- Closes a steam autoclave's pot by a 30° turn. At 4.1 bar, steam lifts it with 27 kN; 140 °C.
- Datum: underside of the pot's lugs; x right, y back, lid shut.
- Pot's rim: six lugs, up to 26° wide, 8 mm high, out to 144.4 mm radius, centred at 30°, 90° and so on; 138 mm radius between them.
- A lip gasket on the rim follows the lid's inside and springs in by hand.
- Six G1/4 fittings with 20 mm flat seals, nuts inside: (0, 0), (±60, 0), (0, −60), (112, 29.5), (−108, 0).
- A lock finger enters the right side at y 30.3 to 38.3, 2.5 to 6 mm up.
- A 4 mm key pin points inward at 170.2°, 4 mm up.
- Handle brackets, 60 mm wide, follow the side right and left, from −10 to 9.5 mm.
- Wiped clean.
- 2,000 a year.

Six lugs must hold 27 kN, 4.5 kN each. I draw the lid from 3 mm 316L and fold the lugs in from its skirt, so no weld carries the closing load.

- **Lugs:** 31.8° wide, to pass the pot's 34° gaps, and 1 mm clear of its rim. Bending is 4,510 × 5.6 / (81 × 3² / 6) = 208 MPa. That exceeds the 180 MPa yield I assume, but not the 270 MPa at which the whole section yields. The margin is thin, thinner still in hot steel, and needs a proof test.
- **Crown:** a flat lid would see 0.75 × 0.41 × 145² / 3² = 718 MPa. An 800 mm crown radius carries pressure largely as tension.
- **Skirt:** 145 mm inside radius, centred by the pot's lugs within 0.6 mm. A window of 8.6 × 3.9 mm passes the finger.
- **Seats:** the crown falls 1 to 2.4 mm across an off-centre seal. Five raised flats, 25 mm across, level it; the crown's middle is flat already.

The part in CadQuery (millimetres):

```python
"""Lid. Heights count from the underside of its own lugs, 3 mm below the underside of the pot's lugs."""

import cadquery as cq
from math import asin, atan2, cos, degrees, hypot, pi, radians, sin, sqrt, tan

LID_R, LID_T, LID_TOP, LID_FLAT, CROWN_R, SHOULDER_R, SKIRT = 148, 3, 39.5, 22, 800, 26, 5.5
LUGS, LUG_R, LUG_ANGLE, LUG_TOP, LUG_FOOT, LID_TURN = 6, 139, 31.8, 73, 86, 30
CROWN_Z = LID_TOP - CROWN_R
SHOULDER = (LID_R - SHOULDER_R, CROWN_Z + sqrt((CROWN_R - SHOULDER_R) ** 2 - (LID_R - SHOULDER_R - LID_FLAT) ** 2))
POT_LUG_ANGLE = 26
RING_H = 8
KEY_LUG, KEY_CUT, KEY_D, KEY_L = 210, 4, 4, 8  # a pin in the skirt stops the opening turn at one shortened lug, and lets the lid on in that place only
KEY_ANGLE, BAYONET_Z = KEY_LUG - POT_LUG_ANGLE / 2 + KEY_CUT - LID_TURN - degrees(asin(KEY_D / 2 / (LID_R - KEY_L))), LID_T + RING_H / 2
PORT_D = 13.5
PORT_R, PORT_Z, SEAT_R = 60, 39.3, 12.5
VENT_X, VENT_Y, VENT_Z, SAFETY_X, SAFETY_Z = 112, 29.5, 35.5, 108, 36.2  # small valves
SEATS = [(-PORT_R, 0, PORT_Z), (PORT_R, 0, PORT_Z), (0, -PORT_R, PORT_Z), (VENT_X, VENT_Y, VENT_Z), (-SAFETY_X, 0, SAFETY_Z)]
PORTS = [*SEATS, (0, 0, LID_TOP)]
CHEEK = 30
BOLT_T = 8
BOLT_PLAY = 0.3
BOLT_Z = -CHEEK - BOLT_PLAY - BOLT_T
FINGER_X = 135.8
FINGER_Z = (5.5, 9)
SKIRT_WINDOW = CHEEK, BOLT_PLAY - BOLT_Z, FINGER_Z[0] - 0.2, FINGER_Z[1] + 0.2


def polar(r, angle):
    return r * cos(radians(angle)), r * sin(radians(angle))


def turned(body, angle):
    return body.rotate((0, 0, 0), (0, 0, 1), angle)


def slab(x0, x1, y0, y1, z0, z1):
    return cq.Workplane("XY", origin=(x0, y0, z0)).box(x1 - x0, y1 - y0, z1 - z0, centered=False)


def dome(inset, bottom):
    """The lid's crown, shoulder and skirt as a solid, inset from the outside."""
    r, top = LID_R - inset, LID_TOP - inset
    lean = atan2(SHOULDER[1] - CROWN_Z, SHOULDER[0] - LID_FLAT)

    def on_shoulder(a):
        return SHOULDER[0] + (SHOULDER_R - inset) * cos(a), SHOULDER[1] + (SHOULDER_R - inset) * sin(a)

    def on_crown(a):
        return LID_FLAT + (CROWN_R - inset) * cos(a), CROWN_Z + (CROWN_R - inset) * sin(a)

    body = (
        cq.Workplane("XZ")
        .moveTo(LID_FLAT, top)
        .lineTo(0, top)
        .lineTo(0, bottom)
        .lineTo(r, bottom)
        .lineTo(r, SHOULDER[1])
        .threePointArc(on_shoulder(lean / 2), on_shoulder(lean))
        .threePointArc(on_crown((lean + pi / 2) / 2), (LID_FLAT, top))
        .close()
        .revolve(360, (0, 0, 0), (0, 1, 0))
    )
    return turned(body, 2 * LID_TURN)


def lid_form(inset, bottom):
    body = dome(inset, bottom)
    r = SEAT_R - inset * tan(radians(22.5))
    for x, y, z in SEATS:  # embossed flat under each seal
        body = body.union(cq.Workplane(obj=cq.Solid.makeCone(r + 7, r, 7, cq.Vector(x, y, z - inset - 7))))
    return body


def dented(inset):
    """The lid's outside or inside, with the skirt pushed in at each lug."""
    run, low = (LUG_FOOT - LUG_TOP) / 2 / SKIRT, -2 * SKIRT
    half = LUG_TOP / 2 + inset * (sqrt(1 + run**2) - run)
    foot = half + run * (inset - low)
    dent = (
        cq.Workplane("YZ", origin=(120, 0, 0))
        .polyline([(-foot - run, low - 1), (foot + run, low - 1), (half, inset), (-half, inset)])
        .close()
        .extrude(40)
        .edges("|X and >Z")
        .fillet(8 + inset)
    )
    body = lid_form(inset, low)
    for i in range(LUGS):
        body = body.cut(turned(dent, LID_TURN + i * 360 / LUGS))

    def is_fold(e):
        points = [e.positionAt(t) for t in (0, 0.5, 1)]
        return (
            e.geomType() != "LINE"
            and low + 1 < points[1].z < inset + 0.1
            and all(abs(hypot(p.x, p.y) - LID_R + inset) < 0.01 for p in points)
        )

    return body.edges().filter(is_fold).fillet(1.75 * LID_T - inset)


# the lugs are trimmed to pass between the pot's
passage = cq.Workplane("XY").circle(LUG_R).extrude(SKIRT, both=True)
gap = (
    cq.Workplane("XY")
    .polyline([(0, 0), polar(160, LUG_ANGLE / 2 - LID_TURN), polar(160, LID_TURN - LUG_ANGLE / 2)])
    .close()
    .extrude(SKIRT, both=True)
)
for i in range(LUGS):
    passage = passage.union(turned(gap, i * 360 / LUGS))
passage = passage.intersect(cq.Workplane("XY").circle(LID_R - LID_T - 0.1).extrude(SKIRT, both=True))

lid = dented(0).cut(dented(LID_T)).cut(passage)
lid = lid.cut(slab(-2 * LID_R, 2 * LID_R, -2 * LID_R, 2 * LID_R, -4 * SKIRT, -SKIRT))

for x, y, z in PORTS:
    lid = lid.cut(cq.Workplane("XY", origin=(x, y, z - 1.5 * LID_T)).circle(PORT_D / 2).extrude(2.5 * LID_T))

key_hole = cq.Workplane("YZ", origin=(LID_R - LID_T - 1, 0, BAYONET_Z)).circle(KEY_D / 2).extrude(LID_T + 2)
lid = lid.cut(turned(key_hole, KEY_ANGLE))
lid = lid.cut(slab(FINGER_X, LID_R, *SKIRT_WINDOW))

result = lid
```
